After a stator is wound, each of its twelve slots stands open to the rotor, and two coils of different phases face each other inside. One piece per slot has to close the opening and keep the coils apart. That makes 360,000 a year.

Measure from the motor axis along the slot's centre line. The slot is lined with film. The film's two lips lie 29.0 from the axis, leave a 2.6 mm opening between them, and the lined slot is 8.1 wide there. The coils sit square to their teeth, 15° off this line: each runs from 29.9 to 35.0 beside its tooth and from 30.7 to 36.2 beside the free lane of 2.4 between them. The lined slot ends at 36.3. The liner is 96 long, and the piece goes in endwise from one end, past the finished coils.

Resin is run in afterwards and must reach the wire. Between the phases the servo drive puts 400 V rms, in pulses of about 570 V that a long cable can double; the winding is class 130.

Closing the slot and parting the coils are two walls at right angles, so one T-shaped moulding does both. PBT with 30 % glass is stiff enough to be pushed 96 mm along a slot.

The foot is 7.4 mm wide and 0.8 mm thick. It laps each film lip by 2.4 mm and stays about 0.3 mm short of the coils. It has the liner's full length, so the slot is shut as far as the film reaches.

The web is 1.2 mm thick at the foot and tapers by 1° a side for the mould. In the 2.4 mm lane it leaves about 0.6 mm on each side for the resin. It rises 6.4 mm, to 0.1 mm from the slot's back, level with the coils' far corners at 36.2.

Both ends of the foot narrow by 1 mm a side over the last 2.5 mm, and the web's ends are round. Either end can go in first without catching the film.

CAD program (CadQuery, mm):

```python
"""Phase separator. A T-shaped slot wedge: its foot laps both lips of the liner and shuts the slot, and its web stands in the free lane between the coils.

X runs along the slot. z = 0 is the foot's face on the film lips, 29.0 from the motor axis, and Z points away from that axis.
"""

import math
import cadquery as cq

STACK_L = 90
LINER_OVERHANG = 3
LINER_L = STACK_L + 2 * LINER_OVERHANG
WEDGE_W, WEDGE_T, WEB_T, WEB_H, WEDGE_NOSE = 7.4, 0.8, 1.2, 6.4, (2.5, 1)  # the separator's foot and web


def tan(degrees):
    return math.tan(math.radians(degrees))


nose_l, nose_w = WEDGE_NOSE
half = [(LINER_L / 2 - nose_l, -WEDGE_W / 2), (LINER_L / 2, nose_w - WEDGE_W / 2), (LINER_L / 2, WEDGE_W / 2 - nose_w), (LINER_L / 2 - nose_l, WEDGE_W / 2)]
foot = cq.Workplane("XY").polyline(half + [(-x, -y) for x, y in half]).close().extrude(WEDGE_T)
web = (
    cq.Workplane("XY")
    .workplane(offset=WEDGE_T)
    .slot2D(LINER_L - 0.4, WEB_T)
    .workplane(offset=WEB_H)
    .slot2D(LINER_L - 2 * nose_w, WEB_T - 2 * WEB_H * tan(1))
    .loft(ruled=True)
)
wedge = foot.union(web)

result = wedge
```
